A wall lamp's arm folds at hand-locked joints, and this is the half that holds the M4 wing screw. Measured from the pivot's centre, an M13 × 1 tube enters along the arm to 15 mm, with a flat 6 mm off its axis for an M3 set screw at 20 mm. The mating half has 48 radial 90 degree teeth between 19.2 and 22.8 mm diameter, meshing 0.5 mm deep, and a 7.2 mm hole on the pivot axis. Its outer seat, 8.4 mm from the centre plane, carries a 2 mm thrust washer with a 6 mm hexagon hole, then disc springs; the washer must not turn with that half. A 4.6 mm sleeve and a 1.9 mm lead pass inside. The joint clamps with 1,000 N, holds 7.8 N·m and takes 4.2 N·m sideways. Dry rooms, 10,000 a year.

Leads and screw share one joint, so the screw gets a cover of its own: a 7 mm post, tapped M4, that also serves as the pivot. Its last 2 mm is a 5.9 mm hexagon that holds the thrust washer still. It ends 0.3 mm below the washer's face, so the springs press on the washer and not on the post.

The body is a hollow half ball of 25 mm with a full 16 mm collar for the tube. A channel 19.2 mm across leaves 6.1 mm around the post for the leads, which enter by a window with bevelled edges. The rim stands back 0.3 mm from the centre plane, so only the teeth touch.

Collar and post lie on crossing axes, which suits a hot forging in brass CW617N; post, teeth, channel and threads are then machined. The weak place is the neck, where half the ring is cut away for the other half to swing: 4.2 N·m sideways gives about 100 MPa.

The part in FreeCAD (millimetres):

```python
"""Knuckle base. Its post keeps the leads off the screw, and its hexagon holds the thrust washer still."""

from math import cos, radians, sin, sqrt

import FreeCAD as App
import Part
from FreeCAD import Vector

ARM_THREAD = (13, 1)
M3, M4 = (3, 0.5), (4, 0.7)
M4_CLEAR = 4.3
EDGE = 0.3
DRILL_POINT = 0.3  # length of a 118 degree point, in diameters
TUBE_D = ARM_THREAD[0]
ENGAGED = 8
KNUCKLE_D, COLLAR_D, COLLAR_REACH, BLEND_R, RELIEF_R = 25, 16, 23, 2, 13.6
SEAM = 0.6  # keeps the rims apart, so that all the clamp force goes through the teeth
COLLAR_TAPPED = 9.5
COLLAR_DRILLED = 11.5
SET_SCREW_X = 20
TEETH, TEETH_D, MESH = 48, 22.8, 0.5  # radial 90 degree teeth, and how deep they engage
CHANNEL_D, CHANNEL_DEPTH, CHANNEL_R = 19.2, 6.2, 1.5  # room for the leads
WINDOW_D, WINDOW_R, WINDOW_END, SILL_Z = 12.2, 2, 7, 1  # their window to the collar
BEVEL_R, BEVEL_ARC = 1.9, 36  # its edges are bevelled on both sides
POST_D = 7
POST_HEX = 5.9
POST_TAPPED = 11.5
POST_DRILLED = 14
SPOT_Z = 8.4
THRUST_T = 2
ARM_START, COLLAR_FLOOR, TOOTH = COLLAR_REACH - ENGAGED, COLLAR_REACH - COLLAR_DRILLED, 360 / TEETH
DISC_Z = SPOT_Z + THRUST_T
POST_H = DISC_Z - EDGE
COLLAR_DRILL = TUBE_D - ARM_THREAD[1]
SILL_W = 2 * sqrt((WINDOW_D / 2 - WINDOW_R) ** 2 - (SILL_Z + WINDOW_R) ** 2)

ORIGIN, X, Y, Z = Vector(0, 0, 0), Vector(1, 0, 0), Vector(0, 1, 0), Vector(0, 0, 1)


def polygon_face(*points):
    return Part.Face(Part.makePolygon([*points, points[0]]))


def short_arc(start, center, end):
    """The arc of less than half a turn from start to end."""
    middle = (start - center + end - center).normalize() * (start - center).Length
    return Part.Arc(start, center + middle, end).toShape()


def turned(*profile):
    """A solid of revolution from (diameter, z) corners."""
    return polygon_face(*[Vector(d / 2, 0, z) for d, z in profile]).revolve(ORIGIN, Z, 360)


def knuckle_form():
    ball_r = KNUCKLE_D / 2
    blend_y = COLLAR_D / 2 + BLEND_R
    blend_x = sqrt((ball_r + BLEND_R) ** 2 - blend_y**2)
    touch = ball_r / (ball_r + BLEND_R)
    ball_start = Vector(-ball_r, 0, 0)
    ball_end = Vector(touch * blend_x, touch * blend_y, 0)
    collar_start = Vector(blend_x, COLLAR_D / 2, 0)
    ball = Part.Arc(ball_start, Vector(0, ball_r, 0), ball_end).toShape()
    blend = short_arc(ball_end, Vector(blend_x, blend_y, 0), collar_start)
    collar = Part.makePolygon([
        collar_start,
        Vector(COLLAR_REACH - EDGE, COLLAR_D / 2, 0),
        Vector(COLLAR_REACH, COLLAR_D / 2 - EDGE, 0),
        Vector(COLLAR_REACH, 0, 0),
        ball_start,
    ])
    return Part.Face(Part.Wire([ball, blend] + collar.Edges)).revolve(ORIGIN, X, 360)


def knuckle_half(far):
    """A toothed half ball with a full collar, relieved to clear the other half; far is the side of its set screw."""
    rim = Vector(0, 0, SEAM / 2)
    relief = Part.makeCylinder(RELIEF_R, KNUCKLE_D, rim, -Z)
    teeth = Part.makeCylinder(TEETH_D / 2, (SEAM + MESH) / 2, rim, -Z)
    channel = Part.makeCylinder(CHANNEL_D / 2, 2 * CHANNEL_DEPTH, Vector(0, 0, -CHANNEL_DEPTH))
    channel = channel.makeFillet(CHANNEL_R, [edge for edge in channel.Edges if edge.BoundBox.ZMin > 0])
    collar_end = Vector(COLLAR_REACH, 0, 0)
    tapped = Part.makeCylinder(TUBE_D / 2, COLLAR_TAPPED, collar_end, -X)
    drilled = Part.makeCylinder(COLLAR_DRILL / 2, COLLAR_DRILLED, collar_end, -X)
    set_screw = Part.makeCylinder(M3[0] / 2, COLLAR_D, Vector(SET_SCREW_X, 0, 0), Vector(0, 0, far))
    half = knuckle_form().cut(relief).fuse(teeth).cut(channel)
    half = half.cut(tapped).cut(drilled).cut(set_screw)

    # The window for the leads: its sill, bevelled on both sides, keeps them off the teeth
    touch = WINDOW_D / 2 / (WINDOW_D / 2 - WINDOW_R)
    corner_y, corner_z = touch * SILL_W / 2, touch * (SILL_Z + WINDOW_R)
    sill_left = Vector(WINDOW_END, -SILL_W / 2, SILL_Z)
    sill_right = Vector(WINDOW_END, SILL_W / 2, SILL_Z)
    corner_left = Vector(WINDOW_END, -corner_y, corner_z)
    corner_right = Vector(WINDOW_END, corner_y, corner_z)
    outline = Part.Wire([
        Part.makeLine(sill_left, sill_right),
        short_arc(sill_right, sill_right + Z * WINDOW_R, corner_right),
        Part.Arc(corner_right, Vector(WINDOW_END, 0, WINDOW_D / 2), corner_left).toShape(),
        short_arc(corner_left, sill_left + Z * WINDOW_R, sill_left),
    ])
    window = Part.Face(outline).extrude(Vector(ARM_START - WINDOW_END, 0, 0))

    bevel_y = SILL_W / 2 + EDGE
    bevel_z = SILL_Z - EDGE + BEVEL_R
    bevel_section = polygon_face(
        Vector(COLLAR_FLOOR, bevel_y, bevel_z),
        Vector(COLLAR_FLOOR, bevel_y, bevel_z - BEVEL_R),
        Vector(COLLAR_FLOOR - 2 * EDGE, bevel_y, bevel_z - BEVEL_R + 2 * EDGE),
        Vector(COLLAR_FLOOR - 2 * EDGE, bevel_y, bevel_z),
    )
    bevel_end = bevel_section.revolve(Vector(0, bevel_y, bevel_z), X, 180)
    collar_bevel = bevel_section.extrude(Vector(0, -2 * bevel_y, 0)).multiFuse(
        [bevel_end, bevel_end.mirror(ORIGIN, Y)]
    )
    channel_bevel = (
        polygon_face(
            Vector(CHANNEL_D / 2 + EDGE, 0, SILL_Z),
            Vector(CHANNEL_D / 2, 0, SILL_Z + EDGE),
            Vector(CHANNEL_D / 2 - EDGE, 0, SILL_Z),
            Vector(CHANNEL_D / 2, 0, SILL_Z - EDGE),
        )
        .revolve(ORIGIN, Z, BEVEL_ARC)
        .rotated(ORIGIN, Z, -BEVEL_ARC / 2)
    )
    half = half.cut(window).cut(collar_bevel).cut(channel_bevel)

    # The gaps between the teeth: all flanks run to the ball's centre, so they bear on their whole length
    gap_depth = MESH * sqrt(2)
    gap_form = (
        polygon_face(
            Vector(TEETH_D / 2, 0, 0),
            Vector(TEETH_D / 2, gap_depth, -gap_depth),
            Vector(TEETH_D / 2, -gap_depth, -gap_depth),
        )
        .extrude(Vector(CHANNEL_D - TEETH_D, 0, 0))
        .rotated(ORIGIN, Y, -TOOTH / 4)
    )
    gaps = [gap_form.rotated(ORIGIN, Z, TOOTH * (gap + 1 / 4)) for gap in range(TEETH)]
    return half.cut(gaps)


core = M4[0] - M4[1]
hex_r = POST_HEX / sqrt(3)
hexagon = polygon_face(
    *[Vector(hex_r * cos(radians(a)), hex_r * sin(radians(a)), -POST_H) for a in range(0, 360, 60)]
)
post = hexagon.extrude(Vector(0, 0, THRUST_T)).fuse(
    Part.makeCylinder(POST_D / 2, CHANNEL_DEPTH + POST_H - THRUST_T, Vector(0, 0, THRUST_T - POST_H))
)
screw_hole = turned(
    (0, 0), (M4_CLEAR, 0), (M4_CLEAR, THRUST_T), (M4[0], THRUST_T), (M4[0], POST_TAPPED),
    (core, POST_TAPPED), (core, POST_DRILLED), (0, POST_DRILLED + DRILL_POINT * core),
).translated(Vector(0, 0, -POST_H))

result = knuckle_half(1).fuse(post).cut(screw_hole).removeSplitter()
Part.show(result)
```
